A motor lead with a 1.5 mm stranded core must be joined to two enamelled copper wires of 0.7 mm, for 30 A. The joint lies in a plastic pocket, 3.9 × 3 mm at its floor and 6.5 mm deep, and is potted there. The lead leaves through a 2.7 mm hole in the pocket's floor, while the two wires come in at its mouth. If someone pulls the lead with 50 N, the joint must stop at the floor and not follow it out. 9,000 joints are made a year.

I lay the core between the two wires, all three side by side: 0.7 + 1.5 + 0.7 = 2.9 mm. A round copper tube, 3.2 mm outside with a 0.4 mm wall, crimps to a flat oval of 3.7 × 2.4 mm whose inside is 2.9 × 1.6 mm. The three just fill its width, and solder fills the rest.

The oval fits the pocket with 0.1 mm to spare at each end of its width, and 0.3 mm above and below, for resin. It is 1 mm wider than the lead's hole, so a pull seats it on the floor. A length of 4.5 mm lets all three conductors overlap fully and leaves 2 mm of the pocket for resin over the wires. Tube is sawn to length, deburred and tinned, which needs no tool of its own and takes solder readily.

The model, in build123d:

```python
"""Splice ferrule. As crimped."""

from build123d import *

FERRULE_WALL = 0.4
FERRULE_L = 4.5
FERRULE_W, FERRULE_T = 3.7, 2.4  # as crimped


def oval(x, width, thickness, y=0):
    """A round-ended section across the leads."""
    with BuildSketch(Plane.YZ.offset(x), mode=Mode.PRIVATE) as across:
        with Locations((y, 0)):
            SlotOverall(width, thickness)
    return across.sketch


with BuildPart() as ferrule:
    extrude(oval(0, FERRULE_W, FERRULE_T), amount=FERRULE_L)
    extrude(oval(0, FERRULE_W - 2 * FERRULE_WALL, FERRULE_T - 2 * FERRULE_WALL), amount=FERRULE_L, mode=Mode.SUBTRACT)

result = ferrule.part
```
